Design the road wheel that presses a rubber track onto the ground under a 570 kg spraying robot; 400 are needed a year. Its axis lies 42 mm above the belt's running face, and the belt has two rows of guide horns, each 14 mm wide and 18 mm high, 20 mm apart and centred on the wheel. The wheel turns on two 6204-2RS bearings (20 x 47 x 14 mm, inner ring 28.6 mm across) on a fixed 24 mm axle between plates 110 mm apart, and needs 5 mm of room at each end. A stone can put half the machine, 2,800 N, on one wheel. It runs at up to 3.2 km/h in mud, rain and disinfectant.

The axis height makes the wheel 84 mm across, and the plates leave it 100 mm of length. The horns span 48 mm, so a waist 52 mm wide and 42 mm across clears them by 2 mm at the sides and 3 mm at the tips.

That leaves a land at each end, whose middle lies 5 mm from the middle of its bearing. An evenly shared load therefore hardly bends the waist, which still has 8.5 mm of wall round the 25 mm bore.

I turn it from C45 bar in two set-ups, one for each end. The bearing seats are 0.01 mm under size, so the outer rings press in flush with the ends. Behind each seat, a relief 40 mm across and 2 mm deep keeps the shoulder off the inner ring. Both edges of each land have 2 mm chamfers, so they don't cut the belt. Chamfers at the wheel's ends alone would leave the lands' inner edges sharp, and these press on the belt too, only 2 mm from the horns.

The part in OpenSCAD (millimetres):

```openscad
// Roller.

$fn = 180;
eps = 0.01;

LEAD_IN = 1;  // at the mouths of the bearing seats
PRESS = 0.01;
WHEEL_BEARING = [20, 28.6, 47, 14];  // 6204-2RS: bore, inner ring, outside, width
ROLLER_R = 42;
ROLLER_L = 100;
WAIST_R = 21;
WAIST_L = 52;
AXLE_BORE = 25;
RELIEF_D = 40;  // keeps a bearing's shoulder off its inner ring
RELIEF_L = 2;
LAND_CHAMFER = 2;  // both edges of each land press on the belt

// A round piece, symmetric about z = 0, from the (radius, height) points of its top half.
module turned(top) {
    bottom = [for (i = [len(top) - 1 : -1 : 0]) [top[i][0], -top[i][1]]];
    rotate_extrude() polygon(concat(bottom, top));
}

// The wheel's bore: a seat for a 6204 at each end, and room for the axle between them.
module wheel_bore(length) {
    seat = (WHEEL_BEARING[2] - PRESS) / 2;
    end = length / 2;
    floor_z = end - WHEEL_BEARING[3];
    turned([
        [AXLE_BORE / 2, floor_z - RELIEF_L],
        [RELIEF_D / 2, floor_z - RELIEF_L],
        [RELIEF_D / 2, floor_z],
        [seat, floor_z],
        [seat, end - LEAD_IN],
        [seat + LEAD_IN, end],
        [seat + LEAD_IN, end + eps],
        [0, end + eps]
    ]);
}

module roller() {
    difference() {
        turned([
            [WAIST_R, WAIST_L / 2],
            [ROLLER_R - LAND_CHAMFER, WAIST_L / 2],
            [ROLLER_R, WAIST_L / 2 + LAND_CHAMFER],
            [ROLLER_R, ROLLER_L / 2 - LAND_CHAMFER],
            [ROLLER_R - LAND_CHAMFER, ROLLER_L / 2],
            [0, ROLLER_L / 2]
        ]);
        wheel_bore(ROLLER_L);
    }
}

roller();
```
